Each spray lance of a crop drone is a rod screwed up into the motor housing. Its two nozzles must stand square to the flight path, so the rod stops at any angle and has to be locked there.

Depths in mm below the housing's flat underside, which is 22 wide:
- rod thread M16 x 1.5 down to 11.35;
- a thread relief from there to 14;
- at 14, the rod is 19 in diameter, and tapers to 17 at 65;
- setting the angle moves the rod by up to 0.75 either way.

Requirements:
- locked and freed by hand, in the field;
- a 20 N knock on a nozzle, 35 from the axis, must not turn the lance;
- no open thread where spray residue can collect.

We build 2,000 a year.

A jam nut locks the rod at any angle. The knock is 20 N x 0.035 m = 0.7 N m. A hand puts about 2 N m on a 30 mm rim, so the nut is 30 mm across and 15 mm long, enough for finger and thumb. With a friction of 0.2 this clamps the rod with about 480 N. Its threads in the nut and in the housing then hold 2 x 480 N x 0.2 x 0.0087 m = 1.7 N m, over twice the knock.

It is turned from 6061 bar in one run: bored, threaded, knurled on the rim and parted off. Anodising protects it from the spray.

The thread takes the upper 9.5 mm, which is over six turns. It ends above the rod's relief, so all of it stays engaged through the 0.75 mm of adjustment. Below it the bore opens to 19.8 mm. This skirt reaches 1 mm over the rod's 19 mm body and hides the relief and the last threads, and still covers them when the rod sits 0.75 mm lower. The lower rim has a 2 mm bevel, and the top edge a small one.

CAD program (CadQuery, mm):

```python
"""Rod nut. Knurled jam nut, M16 x 1.5: the lance is turned until its nozzles stand across the flight path, and locked against the housing's flat underside, which lies at z = -29 (KEEL_Z), with z upward."""

import cadquery as cq

KEEL_Z = -29
ROD_COLLAR = 30
ROD_COLLAR_L = 15
ROD_D = (19, 17)
ROD_THREAD = 16
NUT_SKIRT = 5.5
EDGE = 0.5

r, low, skirt = ROD_COLLAR / 2, KEEL_Z - ROD_COLLAR_L, ROD_D[0] / 2 + 0.4

# half section (radius, z), revolved about z
result = (
    cq.Workplane("XZ")
    .polyline([
        (ROD_THREAD / 2, KEEL_Z),
        (r - EDGE, KEEL_Z),
        (r, KEEL_Z - EDGE),
        (r, low + 2),
        (r - 2, low),
        (skirt, low),
        (skirt, low + NUT_SKIRT),
        (ROD_THREAD / 2, low + NUT_SKIRT),
    ])
    .close()
    .revolve(360, (0, 0, 0), (0, 1, 0))
)
```
